A 20 kg contest robot sometimes touches the court's fence sideways at 0.5 m/s. Design the bumper for one side; each robot has two, so four a year.

It is glued to a flat aluminium face 20 mm high and 190 mm long, whose lower edge is 160 mm above the floor. Contact may come anywhere from 155 to 195 mm above the floor. Keep the mean force near 250 N.

The whole robot must pass a 1,200 mm ring. Seen from above, the ring's centre lies 465 mm inboard of the glued face and 281 mm ahead of that face's middle. The bumper must stay inside it. The court is dry, and hands will brush past the corners.

The bump carries ½ × 20 × 0.5² = 2.5 J. Stopping it at 250 N takes 10 mm of travel, so I use foam 20 mm thick and let it squeeze by half. The grade has to be confirmed by a bump test.

Thickness and length compete for the ring. With 20 mm of foam on a 2 mm backing plate, the outer face lies 487 mm from the ring's centre line, and the pad may reach √(600² − 487²) − 281 = 69 mm behind the middle. I make it 136 mm long, or 68 mm each way. A pad as long as the 190 mm face would stick out of the ring.

It is 50 mm high and sits from 150 to 200 mm above the floor, which covers the contact band with 5 mm to spare at each edge. The corners are rounded at 12 mm. Foam and plate share one flat outline, cut by laser from sheet, so there is no tool to pay for.

The aluminium face backs the foam only from 160 to 180 mm, though. Above and below it, bare foam would hang free and fold back instead of squeezing, and the pad would miss half of the 40 mm contact band. So it has a 5052-H32 aluminium plate behind it, 2 mm thick and 136 × 50 mm, with the same rounded corners and its edges broken, glued between face and foam. A contact at 195 mm bends the plate 15 mm above the face: 250 × 15 / (136 × 2² / 6) = 41 MPa, and the sheet yields near 190 MPa. It also pulls at the glue along the face's lower edge, with 250 × 25 / (136 × 20² / 6) − 250 / (136 × 20) = 0.6 MPa. I bond the plate to the face with two-part epoxy, on roughened and degreased metal, which holds many times that. The plate costs a little length: without it the pad could be 140 mm long, but with it 70 mm each way would stick out of the ring.

The model, in OpenSCAD, is the foam pad alone; the plate is a separate piece, cut to the same outline:

```openscad
// Side pad, lying on its glued face at z = 0, where its backing plate ends. x runs along the robot and y up; the origin is the pad's middle, 175 mm above the floor.

$fn = 96;

PAD_T = 20;
SIDE_PAD = [136, 50];  // the backing plate has the same outline
radius = 12;

// A rectangle about the origin, with its corners rounded.
module outline(size, radius) {
    offset(r = radius)
        square([size[0] - 2 * radius, size[1] - 2 * radius], center = true);
}

linear_extrude(height = PAD_T)
    outline(SIDE_PAD, radius);
```
